- A thumb rolls this to set a pump's speed; it turns a small potentiometer on a circuit board.
- All heights are above the board's top face, on the potentiometer's axis.
- Potentiometer: hexagon socket 2.0 mm across flats, open at 2.9 mm, bottom at 0.4 mm. It takes 10 N mm to turn and must carry no side load from the thumb.
- A fixed collar surrounds it, 9.6 mm inside and 12.8 mm outside. Its top is at 2.8 mm over 244° and at 3.8 mm over the rest. Travel wanted: 220°, stopped by the collar. At mid-travel a corner of the potentiometer's hexagon points to the middle of the 244°.
- The well round it has its floor at 1.2 mm and a radius of 9.5 mm. A lid sits at 5.4 mm.
- The housing is open at the tail, where its outer face is 8.2 mm from the axis.
- 20,000 a year; wiped with ethanol.

The thumb pushes sideways, and the potentiometer must not feel it. So the wheel runs on the collar, with a 12.86 mm recess over its 12.8 mm outside. The hexagon peg is only 1.9 mm across flats and turns the 2.0 mm socket over 2.1 mm of depth. From the middle, the peg meets its socket after 0.05 mm. A 13 mm recess would meet the collar only after 0.1 mm, and the potentiometer would feel the thumb first. The 12.86 mm recess, fitted to the collar as moulded, has 0.06 mm of play and meets the collar after 0.03 mm. The collar then takes the push first only if the socket stands within 0.05 − 0.03 = 0.02 mm of the collar's axis. The board's 2.4 mm holes let it shift 0.1 mm each way on its 2.2 mm screws, so a gauge that fits collar and socket without play centres it while the screws are tightened, before the wheel goes on.

That holds for a push on the resting wheel. While the peg turns the socket, its corners take up the play and centre it there, so the potentiometer still bears the thumb's side push, at least the 1.1 N worked out below. No closer recess cures that. The lead engineer must choose: accept this load, if the potentiometer's maker allows it, or add a sliding coupling between wheel and socket. The side load is still to be tested.

A lug inside the recess spans 24°. In the collar's 244° gap that leaves the 220° wanted, and the stops take the thumb's force instead of the potentiometer.

At 9.2 mm radius the rim stands about 1 mm out of the tail. The 10 N mm of friction is then 10/9.2 = 1.1 N at the thumb. Twenty-four shallow notches give grip, and the top edge is rounded 0.9 mm.

It is moulded in ABS, with all recesses open downward. The top is at 5.2 mm, so the lid keeps the wheel on with 0.2 mm to spare.

The part in FreeCAD (millimetres):

```python
"""Speed wheel."""

import math

import FreeCAD as App
import Part
from FreeCAD import Vector

WHEEL_R = 9.2
WHEEL_H = 5.2
POT_H = 2.7
WELL_Z = (0.3, 1.2)
JOURNAL = (4.8, 6.4)
STOP_Z = (2.8, 3.9)
STOP_ANGLE = 12

ORIGIN = Vector(0, 0, 0)
UP = Vector(0, 0, 1)


def pin(radius, start, way, length, lean=0):
    """A round pin that grows by lean along its way."""
    if lean:
        return Part.makeCone(radius, radius + lean * length, length, start, way)
    return Part.makeCylinder(radius, length, start, way)


def sector(r0, r1, z0, z1, half):
    """Part of a ring, reaching the angle half to each side of +x."""
    wedge = Part.makeCylinder(r1, z1 - z0, Vector(0, 0, z0), UP, 2 * half)
    core = Part.makeCylinder(r0, z1 - z0 + 2, Vector(0, 0, z0 - 1))
    return wedge.cut(core).rotated(ORIGIN, UP, -half)


wheel = pin(WHEEL_R, Vector(0, 0, WELL_Z[1] + 0.1), UP, WHEEL_H - WELL_Z[1] - 0.1, -0.02)
rim = [e for e in wheel.Edges if e.BoundBox.ZMin > WHEEL_H - 0.01]
wheel = wheel.makeFillet(0.9, rim)
wheel = wheel.rotated(ORIGIN, UP, 7.5)  # puts the seam of the rim in a notch

notch = pin(0.55, Vector(WHEEL_R + 0.2, 0, 0), UP, 6, 0.02)
wheel = wheel.cut([notch.rotated(ORIGIN, UP, 15 * k + 7.5) for k in range(24)])
# runs on the collar with 0.06 mm of play, less than the key has in its socket
wheel = wheel.cut(pin(JOURNAL[1] + 0.03, ORIGIN, UP, STOP_Z[1]))

stop = sector(JOURNAL[0], JOURNAL[1] + 0.5, STOP_Z[0] + 0.15, STOP_Z[1], STOP_ANGLE)
boss = pin(1.8, Vector(0, 0, POT_H + 0.5), UP, 1, 0.3)

# turns the potentiometer's hexagon socket, with 0.1 mm of play across flats
hex_r = 0.95 / math.cos(math.radians(30))
corners = [
    Vector(hex_r * math.cos(math.radians(60 * k)), hex_r * math.sin(math.radians(60 * k)), POT_H + 0.5)
    for k in range(6)
]
key = Part.Face(Part.makePolygon(corners + corners[:1])).extrude(Vector(0, 0, -2.4))

result = wheel.fuse([stop, boss, key]).removeSplitter()
Part.show(result)
```
